An underwater electric thruster needs an aft end for its motor housing, which also carries the propeller shaft's thrust bearing and seals. Distances run along the shaft from the housing's aft face, plus being forward.

1. Housing: 80 mm outside. Its bore is 73 mm for 8.5 mm, then narrows over 3 mm to 71 mm.
2. Four M3 screws come radially through the housing at +5, on the diagonals, and one M4 at +5 from directly below.
3. Bearing 12 x 28 x 8, forward face at +20, held by a flat ring with three M3 screws on a 52 mm circle.
4. Two shaft seals, 12 x 22 x 5, aft face of the pair at -24.
5. The propeller's hub, 44 mm across, begins at -28.
6. Thrust 147 N either way, 1,200 rpm.
7. Permanently in salt water; the joint seals with a 67 x 2.5 O-ring.
8. 160 a year.

Bearing and seals must share one axis, so I turn their seats and the spigot in one chucking, from 6061-T6 bar. Hard anodising protects the part in salt water. The five radial screws are stainless and lie outside the O-ring, so they are set with locking sealant, which keeps the water off their threads.

Outside, it tapers from the housing's 80 mm to the hub's 44 mm and ends 2 mm short of the hub. The 20 mm spigot has two diameters. The screws sit in a 72.9 mm land. The O-ring lies beyond it on a 70.9 mm land, in a groove with a 67 mm root. In the 71 mm bore it has 2.0 mm of room for its 2.5 mm cord, a squeeze of 20%. Being about 72 mm across, it slides past the screw holes in the 73 mm mouth without being cut.

Astern thrust goes into the shoulder behind the 28 mm bearing seat. Ahead, it pulls on the ring's three screws with 49 N each. A 17 mm opening at the aft end leaves a lip that stops the seals.

CAD program (OpenSCAD, mm):

```openscad
// Pod tail. z runs forward along the shaft and x up; the housing's aft face, from which the brief measures, lies at z = 82 (BODY_AT).

$fn = 96;

POD_D = 80;
HUB_D = 44;
TAIL_AT = 56;
BODY_AT = 82;
SPIGOT_L = 20;
SPIGOT_PLAY = 0.1;
SPIGOT_SCREW = 5;
RING_AT = 13;
RING_W = 3.4;
RING_ROOT = 67;
LAND_BORE = 73;
LAND_L = 8.5;
RING_BORE = 71;
SEAL_D = 22;
SEAL_LIP = 17;
BALL_D = 28;  // 6001
BALL_W = 8;
RETAINER_AT = BODY_AT + SPIGOT_L;
RETAINER_PCD = 52;
POD_SCREWS = [45, 135, 225, 315];  // degrees from the top; these holes are wet
SKEG_SCREWS = [[BODY_AT + SPIGOT_SCREW, 45], [192, 48]];  // z and seat radius of the M4 screws that hold a fin under the housing; only the first one's z is used here

// Revolves a profile [radius, height] about z.
module turned(profile) {
    rotate_extrude($fn = 180) polygon(profile);
}

// A hole from the origin up z; depth is that of the full diameter, and the drill's point follows.
module drill(d, depth) {
    rotate_extrude()
        polygon([[0, -1], [d / 2, -1], [d / 2, depth], [0, depth + 0.3 * d]]);
}

POD_R = POD_D / 2;
LAND_R = (LAND_BORE - SPIGOT_PLAY) / 2;
RING_R = (RING_BORE - SPIGOT_PLAY) / 2;

// The outside of a spigot from its shoulder at at: the screws' land, the O-ring's land with its groove, and the lead-in.
function spigot(at) = [
    [LAND_R, at],
    [LAND_R, at + LAND_L - 0.5],
    [RING_R, at + LAND_L + 0.5],
    [RING_R, at + RING_AT],
    [RING_ROOT / 2, at + RING_AT],
    [RING_ROOT / 2, at + RING_AT + RING_W],
    [RING_R, at + RING_AT + RING_W],
    [RING_R, at + SPIGOT_L - 1.5],
    [RING_R - 0.8, at + SPIGOT_L]
];

// A hole square to the axis, from radius r at angle a inwards.
module radial_hole(at, r, a, d, depth) {
    rotate([0, 0, a]) translate([r, 0, at]) rotate([0, -90, 0]) drill(d, depth);
}

THRUST_AT = RETAINER_AT - BALL_W;
SEAL_AT = TAIL_AT + 2;
TAIL_BORE = [
    [BALL_D / 2 + 0.5, RETAINER_AT],
    [BALL_D / 2, RETAINER_AT - 0.5],
    [BALL_D / 2, THRUST_AT],
    [SEAL_D / 2 + 0.5, THRUST_AT],
    [SEAL_D / 2, THRUST_AT - 1],
    [SEAL_D / 2, SEAL_AT],
    [SEAL_LIP / 2, SEAL_AT]
];
RETAINER_SCREWS = [0, 120, 240];
TAIL_SHOULDER = BODY_AT - 5;

module tail_holes() {
    for (a = POD_SCREWS)
        radial_hole(BODY_AT + SPIGOT_SCREW, LAND_R, a, 3, 11);
    for (a = RETAINER_SCREWS)
        rotate([0, 0, a]) translate([RETAINER_PCD / 2, 0, RETAINER_AT])
            rotate([180, 0, 0]) drill(3, 10);
    radial_hole(SKEG_SCREWS[0][0], LAND_R, 180, 4, 11);
}

module tail() {
    difference() {
        turned(concat(
            TAIL_BORE,
            [
                [SEAL_LIP / 2, TAIL_AT],
                [HUB_D / 2, TAIL_AT],
                [POD_R, TAIL_SHOULDER],
                [POD_R, BODY_AT]
            ],
            spigot(BODY_AT)
        ));
        tail_holes();
    }
}

tail();
```
